A drone is armed by a small push button in the band round its body. It needs a surround that shows where the button is and keeps it from being pressed by accident.

The band has a radius of 53 mm and is 9 mm high. The button sits in its middle: a flange of 7 mm diameter stands 0.9 mm out from the band, and the plunger, 4.8 mm wide, 1.3 mm. The shells above and below are flush with the band. The upper one is removed by lifting it 1.5 mm and then drawing it away sideways. Folded rotor blades hang past from a radius of 56 mm.

There is no load beyond a gloved finger. It lives outdoors in rain and sun. Quantity: 150 a year.

The plate is a curved tile, 20 mm wide and 11 high, that follows the band. Its outside lies at radius 54.5, so it is just under 1.5 mm thick. That hides the button's 0.9 mm flange and puts the plunger 0.2 mm below the outside, out of reach of a flat object leaning on the body. A tile of 1 mm would leave the plunger about 0.3 mm proud: such an object would push it in by 0.3 of the 0.4 mm that it stands out of its flange, which can switch it. A gloved fingertip of 10 mm radius dips 0.7 mm into the hole, and so still presses the plunger down to its flange, 0.6 mm deep. The hanging blades keep 1.5 mm of clearance.

A 7.4 mm hole goes round the flange with 0.2 mm to spare. The tile overlaps the shells above and below by 1 mm each; the upper one rises 1.5 mm before it moves sideways, so it still comes free. The inner face has 0.02 mm of room on the band, and the corners are rounded to 0.6 mm.

Resin printing gives a smooth visible face and the exact curve, in grey against the dark body. At 150 a year it needs no tool. Bare resin turns brittle in the sun, so the tile gets a UV-blocking clear coat, a few hundredths of a millimetre thick, on its outside, its edges and the wall of the hole. The inner face is masked: it lies in the dark, and the coat would fill its 0.02 mm of room on the band.

CAD program (CadQuery, mm):

```python
"""Switch plate."""

import cadquery as cq

CORE_R = 53
PLATE_W, PLATE_H, PLATE_RISE = 20, 11, 1.5  # the button's plunger rises 1.3, and so lies 0.2 below the outside

hole_d = 7.4

plate = (
    cq.Workplane("YZ")
    .rect(PLATE_W, PLATE_H)
    .extrude(CORE_R + 2)
    .edges("|X")
    .fillet(0.6)
    .faces(">X")
    .workplane()
    .hole(hole_d)
)

ring = (
    cq.Workplane("XY")
    .circle(CORE_R + PLATE_RISE)
    .circle(CORE_R + 0.02)  # the inner face is masked from the UV-blocking coat
    .extrude(PLATE_H, both=True)
    .rotate((0, 0, 0), (0, 0, 1), 180)
)

result = plate.intersect(ring)
```
